A servo motor drives a robot gearbox through this pinion, which has no bearing of its own and must come out with the motor. The motor's shaft, 14 mm thick and 30 mm long with a 5 x 5 mm key and an M5 centre thread, ends 78.5 mm behind the gearbox's output face, and an oil seal of 24 mm bore, somewhere between 80 and 92 mm, must run on the pinion and keep oil from the motor. Three 54-tooth gears (module 0.8, 20°, faces from 60 to 65 mm) stand 28.8 mm off the axis, a plate with a 20 mm hole ends at 59.5 mm, the speed reaches 6,050 rpm and a shock brings about 12.7 N m; 2,500 are made a year.

At 28.8 mm from a 54-tooth gear of module 0.8, the pinion has 18 teeth and measures 16 mm over the tips. They run from 59 to 65 mm, past the gears' front faces, and clear the plate's hole by 2 mm.

A 24 mm shank fits over the motor's shaft and is the seal's track. The seal slides there at π x 0.024 x 6,050 / 60 = 7.6 m/s, so the track is hardened and ground. The material is 16MnCr5, turned, hobbed, and carburised on teeth and shank.

An 11.3 mm neck between teeth and shank lets the hob run out. A 5.5 mm hole goes through for a draw bolt into the shaft's thread, and the neck still sees only about 47 MPa of shear in the shock. The hole would also lead oil past the seal to the motor, so a copper ring, 5 x 9 x 1 mm, goes under the bolt's head. The shaft bears on the bore's floor. An undercut there gives the keyway's broach somewhere to end. It is 20 mm wide, because the keyway's corners lie 9.63 mm off the axis: they would be 0.13 mm outside a 19 mm undercut, and the broach would stop in solid steel. At its thinnest, the wall between the undercut and the cone in front of the shank is 1.2 mm, and sees only about 15 MPa of shear in the shock.

CAD program (build123d, mm):

```python
"""Input pinion."""

from math import acos, cos, degrees, pi, radians, sin, tan
from build123d import *

LENGTH = 65  # of the reducer; the input pinion belongs on the motor's shaft, and its shank stands out behind
EDGE = 0.5
MODULE = 0.8
PINION_TEETH = 18
PRESSURE_ANGLE = 20
BACKLASH = 0.05  # off each wheel; with the play of the three gears on their splined shafts, the motor's shaft may stand 0.07 off the axis
PINION_D = MODULE * (PINION_TEETH + 2)
GEAR_W = 5
PINION_W = GEAR_W + 1
PINION_Z0 = LENGTH - PINION_W
PINION_NECK_D, PINION_NECK_Z1, PINION_FILLET = 11.3, 74, 1  # the hob runs out in the neck
SHANK_D, SHANK_Z0, SHANK_Z1, SHANK_EDGE = 24, 79, 94, 1  # h8, the hardened track of the DIN 3760 24 x 35 x 7 seal in the motor's flange
MOTOR_SHAFT_D, MOTOR_SHAFT_Z = 14, 78.5  # H7, for an IEC 60072 shaft end 14 x 30, which bears on the bore's floor
KEYWAY_W, KEYWAY_R = 5, 9.3  # DIN 6885, 5 x 5
UNDERCUT_D, UNDERCUT_W = 20, 1.5  # for the keyway's broach, whose corners reach 9.63 off the axis
DRAW_BOLT_HOLE_D = 5.5


def polar(radius, angle):
    return radius * cos(radians(angle)), radius * sin(radians(angle))


def on_circle(diameter, angles):
    return [polar(diameter / 2, a) for a in angles]


def turned(points):
    """The half section of a round piece, from its corners: (radius, z), or (radius, z, fillet)."""
    with BuildSketch(Plane.XZ) as section:
        with BuildLine():
            Polyline(*[p[:2] for p in points], close=True)
        make_face()
        for r, z, radius in (p for p in points if len(p) == 3):
            fillet(section.vertices().sort_by_distance((r, z, 0))[0], radius)
    return section.sketch


def flank(module, teeth, pressure_angle, thinning, shift, root_d, tip_d, count=5):
    """An involute flank from root to tip, as radii and angles from the middle of its tooth."""
    pitch_r, alpha = module * teeth / 2, radians(pressure_angle)
    base_r = pitch_r * cos(alpha)
    start = max(base_r, root_d / 2)
    radii = [start + (tip_d / 2 - start) * k / (count - 1) for k in range(count)]
    half = (module * (pi / 2 + 2 * shift * tan(alpha)) - thinning) / 2 / pitch_r + tan(alpha) - alpha
    return [(r, degrees(half - tan(acos(base_r / r)) + acos(base_r / r))) for r in radii]


def tooth_gap(module, teeth, pressure_angle, thinning, shift=0.0):
    """What the hob takes out of a blank beside the tooth on +X."""
    root_d, outer_d, step = module * (teeth + 2 * shift - 2.5), module * (teeth + 2 * shift + 2.2), 360 / teeth
    side = flank(module, teeth, pressure_angle, thinning, shift, root_d, outer_d)
    (first_r, first_a), (last_r, last_a) = side[0], side[-1]
    with BuildSketch() as gap:
        with BuildLine():
            for angle in (lambda a: a, lambda a: step - a):
                Spline(*[polar(r, angle(a)) for r, a in side])
                if first_r > root_d / 2:
                    Line(polar(root_d / 2, angle(first_a)), polar(first_r, angle(first_a)))
            ThreePointArc(*on_circle(root_d, (first_a, step / 2, step - first_a)))
            ThreePointArc(*on_circle(outer_d, (last_a, step / 2, step - last_a)))
        make_face()
    return gap.sketch


tip, neck, shank, bore, hole = PINION_D / 2, PINION_NECK_D / 2, SHANK_D / 2, MOTOR_SHAFT_D / 2, DRAW_BOLT_HOLE_D / 2
undercut_z1 = MOTOR_SHAFT_Z + UNDERCUT_W
with BuildPart() as pinion:
    revolve(turned([(hole, PINION_Z0), (tip - EDGE, PINION_Z0), (tip, PINION_Z0 + EDGE), (tip, LENGTH), (neck, LENGTH, PINION_FILLET),
                    (neck, PINION_NECK_Z1, PINION_FILLET), (tip, PINION_NECK_Z1), (shank, SHANK_Z0), (shank, SHANK_Z1 - SHANK_EDGE),
                    (shank - SHANK_EDGE, SHANK_Z1), (bore + EDGE, SHANK_Z1), (bore, SHANK_Z1 - EDGE), (bore, undercut_z1),
                    (UNDERCUT_D / 2, undercut_z1), (UNDERCUT_D / 2, MOTOR_SHAFT_Z), (hole, MOTOR_SHAFT_Z)]), Axis.Z)
    with BuildSketch(Plane.XY.offset(PINION_Z0)):
        with PolarLocations(0, PINION_TEETH):
            add(tooth_gap(MODULE, PINION_TEETH, PRESSURE_ANGLE, BACKLASH))
    extrude(amount=PINION_W, mode=Mode.SUBTRACT)
    with BuildSketch(Plane.XY.offset(undercut_z1)):
        Rectangle(KEYWAY_R, KEYWAY_W, align=(Align.MIN, Align.CENTER))
    extrude(amount=SHANK_Z1 - undercut_z1, mode=Mode.SUBTRACT)

result = pinion.part
```
